- One of four corner rails that hold a wafer cassette in a spinning rotor. They join its front and back discs, whose inner faces are 150 apart. The first rotor's front is a ring, 6 thick, that holds each lower rail by a finger 7 wide.
- Datum: spin axis. Outer corners of the rails: (±46, -76) and (±79.5, 59) in one rotor, (±61, -68) and (±70, 55) in the other.
- The lower pair must carry the cassette's feet from below and from the side; the upper pair must reach over its flanges and beside them.
- Feet 85 wide in the first rotor, 115 in the second; flanges 152 and 133. Cassettes 128 and 116 high, both 143 long. They slide in from the front.
- 2,800 rpm. The cassette adds up to 260 N outward on a lower rail.
- DI water, warm nitrogen, peroxide; no crevices or coatings.
- Eight a machine, 1,200 a year.

Each rail has to stop the cassette in two directions along its whole length, which is what an angle does. Drawn 20 × 20 × 3 angle in 316L, sawn to 150, needs no other work. It welds to both discs and can be polished with them.

With the corners where they are, the 3 mm legs leave 86 between the first rotor's lower rails and 153 between its upper ones: 0.5 mm a side. In height 1 mm remains.

Speed sets the section. A rail weighs 0.13 kg, and at 80 mm radius it pulls itself outward with about 920 N. With the cassette's 260 N that makes 1,180 N. The finger on the first rotor's ring is too slender to clamp a lower rail, so that end counts as hinged: 1,180 × 150 / 8 = 22,100 N mm. On the angle's weak axis, about 196 mm³, that is 113 MPa, two thirds of the 170 at which 316L yields.

The part in build123d (millimetres):

```python
"""Rotor rail. The origin is its outer corner at the back disc, not the spin axis; z runs parallel to that axis, toward the front."""

from build123d import *

NEST_L = 150
RAIL_LEG = 20
RAIL_T = 3


def outline(corners, plane=Plane.XY):
    """A sketch through corners (u, v) or (u, v, radius)."""
    with BuildSketch(plane) as sketch:
        Polygon(*[c[:2] for c in corners], align=None)
        for u, v, radius in [c for c in corners if len(c) == 3]:
            fillet(sketch.vertices().sort_by_distance((u, v, 0))[0], radius)
    return sketch.sketch


def prism(corners, axis, start, end, mode=Mode.ADD):
    """An outline extruded along X (u, v = y, z), Y (x, z) or Z (x, y)."""
    plane = {"X": Plane.YZ.offset(start), "Y": Plane.XZ.offset(-end), "Z": Plane.XY.offset(start)}[axis]
    extrude(outline(corners, plane), end - start, dir=plane.z_dir, mode=mode)


RAIL_SECTION = [(0, 0), (RAIL_LEG, 0), (RAIL_LEG, RAIL_T), (RAIL_T, RAIL_T), (RAIL_T, RAIL_LEG), (0, RAIL_LEG)]

with BuildPart() as rail:
    prism(RAIL_SECTION, "Z", 0, NEST_L)

result = rail.part
```
